Over the greased gears that swing a small camera lies an open gear chamber, which needs a lid that also stops the swing at both ends. With the 5 mm swing shaft as origin and x along the stowed camera, the cradle's top runs from an upright at x −16 to x 23.5 and is 27 mm wide, with 10 mm front corners and M2 threads at x −12 and 11, y ±10; the turning camera head passes 3.2 mm above it and has a curved slot for a 3 mm pin at 7 mm radius, 45° from x. The motor stalls on that pin with 0.55 N m, water drips on the lid, and five are needed a year.

Only 3.2 mm lie between cradle and camera head, so the lid is a flat plate of 2.66 mm with countersunk screws, and 0.54 mm stays free. Laser-cut stainless 304 gives the outline cheaply; the precise holes are drilled and reamed afterwards.

The stop pin settles the material. It is pressed into a 2.98 mm hole and takes 0.55/0.007 = 79 N, about 5 mm above the plate's middle. The hole's 0.3 mm lead-in on the underside leaves 2.36 mm to hold the pin, with its middle 4.85 mm below the force. The hole's edge then sees 79/(3 × 2.36) × (1 + 6 × 4.85/2.36) = 149 MPa, which this steel bears, as it yields at 205 MPa or more.

The shaft passes a 5.3 mm hole. From below, this is opened to 6.6 mm for a depth of 1.3 mm, where an O-ring of 1 mm cord is squeezed to 0.8 mm round the shaft.

The outline follows the cradle's edge and stops 0.3 mm short of the upright, so the lid drops in freely.

CAD program (CadQuery, mm):

```python
"""Cradle lid. It shuts the swing gears in with their grease and carries the swing's stop pin: an O-ring seals the shaft, and it is bedded in flange sealant.
The origin lies on the lid's underside, 3 mm in front of the swing shaft, which thus stands at x -3."""

import math
import cadquery as cq

BOTH = (1, -1)
CLEAR = {2: 2.4, 2.5: 2.9, 3: 3.4, 4: 4.5, 6: 6.6}
SINK = 2.24  # countersink, in screw diameters
TIGHT = 0.02
PAN_X = -3
PAN_RANGE = (0, 90)
FINE_SHAFT = 5
FINE_STOP = (3, 8)
PAN_STOP_R = 7
UPRIGHT_X = (-26, -19)
CRADLE_HALF = 13.5
CRADLE_X = (-21, 20.5)
LID_T = 2.66
LID_SCREWS = [(x, s * 10) for x in (-15, 8) for s in BOTH]


def polar(r, angle):
    return r * math.cos(math.radians(angle)), r * math.sin(math.radians(angle))


def cradle_blank(rear, thickness):
    return (
        cq.Workplane("XY")
        .center((rear + CRADLE_X[1]) / 2, 0)
        .rect(CRADLE_X[1] - rear, 2 * CRADLE_HALF)
        .extrude(thickness)
        .edges("|Z and <X")
        .fillet(1.5)
        .edges("|Z and >X")
        .fillet(10)
    )


LID_SEAL_DEPTH = 1.3
STOP_X, STOP_Y = polar(PAN_STOP_R, PAN_RANGE[1] / 2)
PAN_STOP = (PAN_X + STOP_X, STOP_Y)


def lid_blank():
    return cradle_blank(UPRIGHT_X[1] + 0.3, LID_T)


lid = (
    lid_blank()
    .faces(">Z")
    .workplane(origin=(0, 0, LID_T))
    .pushPoints([(PAN_X, 0)])
    .hole(FINE_SHAFT + 0.3)
    .pushPoints([PAN_STOP])
    .hole(FINE_STOP[0] - TIGHT)
    .pushPoints(LID_SCREWS)
    .cskHole(CLEAR[2], SINK * 2, 90)
)

# the stop pin's lead-in, on the underside
lid = lid.faces("<Z").edges(cq.selectors.NearestToPointSelector((*PAN_STOP, 0))).chamfer(0.3)

# the O-ring's seat
seal = cq.Workplane("XY").center(PAN_X, 0).circle((FINE_SHAFT + 1.6) / 2).extrude(LID_SEAL_DEPTH)

result = lid.cut(seal)
```
